This fixed contact takes 20 A from a silver tip to a wire terminal in a rotary isolator. Three go in each switch: 30,000 a year.

The datum is the tip's centre. Seen from the front, with the terminal below the tip, the M3.5 terminal screw is 27.5 mm down and 8 mm to the right of the blade's middle. It faces forward, and its 9.6 mm wide clamp presses wires of 1 to 2.5 mm² onto a seat level with the tip's centre.

The plastic housing has a slot for the blade, 2.1 mm wide at its floor, with room from 7.9 mm behind the datum to 8.1 mm in front. A rib holds the blade 4 to 6 mm below the tip. At 21 to 23 mm a wall must be crossed, open only from 2 mm in front of the datum forward.

The tip is a rivet with a 2 mm shank and may go on either face. If it welds, it is pulled off the blade's plane with an estimated 330 N.

Tip and terminal lie in planes at right angles, so one strip of brass is blanked, bent once and tapped in a progressive die, then silver plated. Brass C260 is ductile enough for the bend and the drawn collar.

The blade is 2 mm thick and 15.8 mm high, which fills its slot. A welded tip bends it over the rib: 330 x 5 / (15.8 x 2² / 6) = about 160 MPa.

To cross the housing wall the blade narrows to a neck 4.9 mm high, 1 mm clear of the wall's top. This is the smallest section, 4.9 x 2 = 9.8 mm², and carries 2.0 A/mm² at 20 A.

The terminal tab is 8.5 mm wide and bent to a 2 mm inside radius. Sheet alone would give the M3.5 thread 2 / 0.6 = 3.3 turns. A collar drawn 1.5 mm below it makes 5.8. The 2.1 mm rivet hole is plain, so the tip can be staked from either face.

The part in OpenSCAD (millimetres):

```openscad
// Left contact. Seen as in the brief, with the terminal below the tip, -x is down, +y forward and +z right; the blade's left face is on z = 0.

$fn = 96;

PLAY = 0.2;
SWITCH_W = 62;
WALL = 2;
LAYER = 18;
SPRING_SEAT = SWITCH_W / 2 - WALL;
CONTACT_T = 2;
CONTACT_H = LAYER - WALL - PLAY;
TIP_Y = 8;
TIP_EDGE = 3.5;
RIVET_HOLE = 2.1;
TERMINAL_OFFSET = 8;
TERMINAL_W = 8.5;
TERMINAL_END = 4.9;
NECK_RISE = 3;
TERMINAL_M = 3.5;
COLLAR_H = 1.5;
CELL_L = 9;
TERMINAL_Y = (SWITCH_W + CELL_L) / 2;

eps = 0.01;
arc_step = 360 / $fn;

// The face under the wire, on a fixed contact.
module terminal_seat() {
    translate([TERMINAL_Y - TIP_Y, 0, CONTACT_T / 2 + TERMINAL_OFFSET])
        children();
}

// The corners [x, y, radius] of a fixed contact's blade, from one end of its bend round to the other; the tip is at the origin.
function blade_outline() =
    let (near = TERMINAL_Y - TIP_Y - TERMINAL_W / 2,
         far = TERMINAL_Y - TIP_Y + TERMINAL_W / 2,
         half = CONTACT_H / 2,
         heel = SPRING_SEAT - TIP_Y - 0.1)
    [[far, CONTACT_T, 0], [far, half, 1], [-TIP_EDGE, half, 1], [-TIP_EDGE, -half, 1],
     [heel, -half, 1], [heel, NECK_RISE, 0.9], [near, NECK_RISE, 0.9], [near, CONTACT_T, 0]];

function xy(corner) = [corner[0], corner[1]];
function toward(p, q) = (q - p) / norm(q - p);

// The points of an outline whose corners are all square, with each corner rounded to its radius.
function rounded(corners) =
    let (n = len(corners))
    [for (i = [0 : n - 1])
        let (p = xy(corners[i]),
             r = corners[i][2],
             a = toward(p, xy(corners[(i + n - 1) % n])),
             b = toward(p, xy(corners[(i + 1) % n])))
        for (angle = [0 : arc_step : r > 0 ? 90 : 0])
            p + r * (a + b - b * cos(angle) - a * sin(angle))];

module blade() {
    linear_extrude(CONTACT_T)
        difference() {
            polygon(rounded(blade_outline()));
            circle(d = RIVET_HOLE);
        }
}

// The bend and the upright leg, drawn in y and z from the terminal's seat.
module terminal() {
    t = CONTACT_T;
    back = -CONTACT_T / 2 - TERMINAL_OFFSET;
    outer = [for (a = [180 : arc_step : 270]) [t + 2 * t * sin(a), back + 2 * t + 2 * t * cos(a)]];
    inner = [for (a = [270 : -arc_step : 180]) [t + t * sin(a), back + 2 * t + t * cos(a)]];

    rotate([90, 0, 90])
        linear_extrude(TERMINAL_W, center = true)
            polygon(concat(
                outer,
                [[-t, TERMINAL_END], [0, TERMINAL_END]],
                inner,
                [[t + eps, back + t], [t + eps, back]]  // runs into the blade
            ));
}

module right_contact() {
    difference() {
        union() {
            blade();
            terminal_seat() {
                terminal();
                rotate([90, 0, 0])
                    cylinder(d = TERMINAL_M + CONTACT_T, h = CONTACT_T + COLLAR_H);
            }
        }
        terminal_seat()
            rotate([90, 0, 0])
                translate([0, 0, -eps])
                    cylinder(d = TERMINAL_M, h = CONTACT_T + COLLAR_H + 2 * eps);
    }
}

mirror([1, 0, 0])
    right_contact();
```
